This part joins a glass globe and a lampholder to the switch housing of a ceiling fan, and lets out the heat of a lamp of up to 60 W. Heights are from the housing's lower rim. The housing is 80 mm outside and 78.4 mm inside, with three 3.8 mm holes for M3 screws 4 mm up, at 48, 168 and 288 degrees. The lampholder hangs on an M10 tube on the axis, its shoulder 9 mm up, with a 70 mm insulating pad round it. The globe's neck is 74 mm across with its rubber band. Its lip, 80 mm across, has its top 4 mm down and its banded underside 9 mm down, and rests on three M3 thumbscrews. The glass widens past 84 mm at 23 mm down. Glass, lamp and holder weigh 5 N, and a pull chain may add 20 N. It shows, in aged brass; 50,000 a year.

Six M3 screws need thread in the wall itself, so I draw this stepped collar from 1.5 mm DC01, which gives three turns each, and brass plate it. The glass's own weight is little for three thumbscrews; a chain's pull bears on one side, and that is to be tested.

The upper part is 77.9 mm across and slips into the housing with 0.25 mm all round. Its closed top has a 10.2 mm hole for the lampholder's tube. Below the housing's rim it steps out to 85 mm, so that its 82 mm inside clears the globe's lip by 1 mm. It ends 21 mm below the rim, above the widest part of the glass.

The thumbscrews are 10.5 mm below the rim, so their upper sides meet the banded lip.

Between them run two rows of slots, 9 x 2.6 mm, slanted 25 degrees in opposite directions. There are 48, with about 1,050 mm² of opening. The lamp's heat does not get the use of all that: the upper row faces the edge of the lip and the lower row lies below it, so the globe's air, in and out, must pass the 1 mm ring round the lip, which is only about 250 mm². Whether this is enough for 60 W is open. Before tooling, the temperatures of lampholder and wires are to be measured with such a lamp and the fan at rest; if they are too high, the collar must be made wider round the lip, with longer thumbscrews, as more slots would not help.

CAD program (CadQuery, mm):

```python
"""Fitter. Its closed top is at z = 0, 10.5 mm above the housing's lower rim.

GLOBE_Z, FITTER_Z and SIDE_SCREW_Z are heights above the pull chains' lower ends.
"""

import cadquery as cq

GLOBE_Z = 220  # its bottom; the pull chains hang this far below it
FITTER_Z = GLOBE_Z + 141.5
M10_HOLE = 10.2
HOUSING_R = 40
HOUSING_T = 0.8
SIDE_SCREW_Z = FITTER_Z - 6.5
SIDE_ANGLES = [48, 168, 288]
FITTER_R, FITTER_H, FITTER_T, SPIGOT_R = 42.5, 31.5, 1.5, HOUSING_R - HOUSING_T - 0.25
FITTER_PROFILE = [(FITTER_R, -FITTER_H), (FITTER_R, -12.6, 3), (SPIGOT_R, -11.1, 1.5), (SPIGOT_R, 0, 4)]
THUMB_Z = -21
THUMB_D = 3
VENT_L, VENT_W, VENT_SLANT, VENT_ROW, VENTS = 9, 2.6, 25, 3.7, 8  # slots a row between two thumbscrews
VENT_PLACES = [(a + (i + 1) * 120 / (VENTS + 1), THUMB_Z + s * VENT_ROW, s * VENT_SLANT) for a in SIDE_ANGLES for i in range(VENTS) for s in (-1, 1)]


def radial(r, angle, z):
    """A place on a round wall: z points out of it, x down."""
    return cq.Location((0, 0, 0), (0, 0, 1), angle) * cq.Location((r, 0, z), (0, 1, 0), 90)


def drawn(profile, t):
    """A cup of sheet, open below, with the profile as its outside."""
    cup = (
        cq.Workplane("XZ")
        .polyline([(0, profile[0][1])] + [p[:2] for p in profile] + [(0, profile[-1][1])])
        .close()
        .revolve(360, (0, 0, 0), (0, 1, 0))
    )
    for _, z, radius in profile[1:]:
        cup = cup.edges("%CIRCLE").edges(cq.selectors.NearestToPointSelector((0, 0, z))).fillet(radius)
    return cup.faces("<Z").shell(-t)


SPIGOT_THREADS = [radial(SPIGOT_R, a, SIDE_SCREW_Z - FITTER_Z) for a in SIDE_ANGLES]
THUMB_THREADS = [radial(FITTER_R, a, THUMB_Z) for a in SIDE_ANGLES]
FITTER_VENTS = [radial(FITTER_R, a, z) * cq.Location((0, 0, 0), (0, 0, 1), 90 + slant) for a, z, slant in VENT_PLACES]

vent = cq.Workplane("XY").slot2D(VENT_L, VENT_W).extrude(-2 * FITTER_T).val()
thread = cq.Workplane("XY").circle(THUMB_D / 2).extrude(-2 * FITTER_T).val()  # M3

vents = cq.Workplane("XY").pushPoints(FITTER_VENTS).eachpoint(lambda loc: vent.moved(loc))
threads = cq.Workplane("XY").pushPoints(SPIGOT_THREADS + THUMB_THREADS).eachpoint(lambda loc: thread.moved(loc))
m10_hole = cq.Workplane("XY").circle(M10_HOLE / 2).extrude(-2 * FITTER_T)

fitter = drawn(FITTER_PROFILE, FITTER_T).cut(m10_hole).cut(vents).cut(threads)

result = fitter
```
